- Job: the rear side plate of a connecting link for roller chain. It holds two pins parallel and carries half the chain's pull from one to the other.
- Datum: the middle of the inner face.
- Pins: 12.70 mm in diameter, axes at 22.225 mm to each side. They must neither turn nor slide in the plate. Their tails end 7.6 mm behind the inner face, and at least 1.5 mm must stand free for heading over.
- The chain's inner links rub on the inner face.
- Room: 36.45 mm high at most; ends within 43 mm of the datum.
- Load: 0 to 26.15 kN, pulsating for the chain's life; 86.2 kN once without breaking.
- Oiled, with grit and rain.
- The press tool must also serve the link's front plate, which has the same pitch but slips over the pins.
- 50,000 a year.

Fatigue beside the holes decides this plate. It is 36.3 mm high, nearly all the room, and 5.6 mm thick, which leaves 2 mm of pin tail to head over. Beside a hole that gives (36.3 − 12.62) × 5.6 = 133 mm², or 197 MPa at 26.15 kN. The 23 mm waist has about the same, 129 mm², and tangent arcs join it to the round ends.

The plate is stamped from 42CrMo4 strip and hardened to 42 HRC. A hard ball then sizes the holes to 12.62 mm, 0.08 tight on the pins, and leaves their walls in compression against cracks. Sizing after hardening also lets the same stamping become the front plate, with larger holes.

The holes are coined 0.3 mm on the outer face, where the burr is. Tumbling rounds the other edges to 0.4 mm, so the inner links meet no sharp rim and the pins enter cleanly.

CAD program (FreeCAD, mm):

```python
"""Fixed plate, its outer face on z = 0. The brief's datum, the middle of the inner face, is at (0, 0, 5.6)."""

import math
import FreeCAD as App
import Part
from FreeCAD import Vector

PITCH = 44.45
PIN_D = 12.7  # runs in the bushings
PLATE_T = 5.6
PLATE_H = 36.3
WAIST = 23
EDGE_R = 0.4  # tumbled edge, without the die's wider roll-over
HOLE_CHAMFER = 0.3  # coined on the holes' burr side, which faces outward
PRESS_HOLE_D = PIN_D - 0.08  # fixed plate grips the pins
WAIST_R = (PITCH**2 + WAIST**2 - PLATE_H**2) / (4 * (PLATE_H - WAIST))
BLEND_ANGLE = math.asin(PITCH / (PLATE_H + 2 * WAIST_R))
BLEND_X = WAIST_R * math.sin(BLEND_ANGLE)
BLEND_Y = PLATE_H / 2 * math.cos(BLEND_ANGLE)
hole_d = PRESS_HOLE_D


def hole_rims(shape, z):
    return [
        e for e in shape.Edges
        if isinstance(e.Curve, Part.Circle)
        and abs(e.Curve.Radius - hole_d / 2) < 1e-4
        and abs(e.Curve.Center.z - z) < 1e-4
    ]


outline = []
for side in (1, -1):
    outline.append(Part.Arc(
        Vector(-side * BLEND_X, side * BLEND_Y, 0),
        Vector(0, side * WAIST / 2, 0),
        Vector(side * BLEND_X, side * BLEND_Y, 0),
    ).toShape())
    outline.append(Part.Arc(
        Vector(side * BLEND_X, side * BLEND_Y, 0),
        Vector(side * (PITCH + PLATE_H) / 2, 0, 0),
        Vector(side * BLEND_X, -side * BLEND_Y, 0),
    ).toShape())
plate = Part.Face(Part.Wire(outline)).extrude(Vector(0, 0, PLATE_T))
plate = plate.makeFillet(EDGE_R, [e for e in plate.Edges if isinstance(e.Curve, Part.Circle)])

for x in (-PITCH / 2, PITCH / 2):
    plate = plate.cut(Part.makeCylinder(hole_d / 2, PLATE_T + 2, Vector(x, 0, -1)))
plate = plate.makeChamfer(HOLE_CHAMFER, hole_rims(plate, 0))
plate = plate.makeFillet(EDGE_R, hole_rims(plate, PLATE_T))

result = plate
Part.show(result)
```
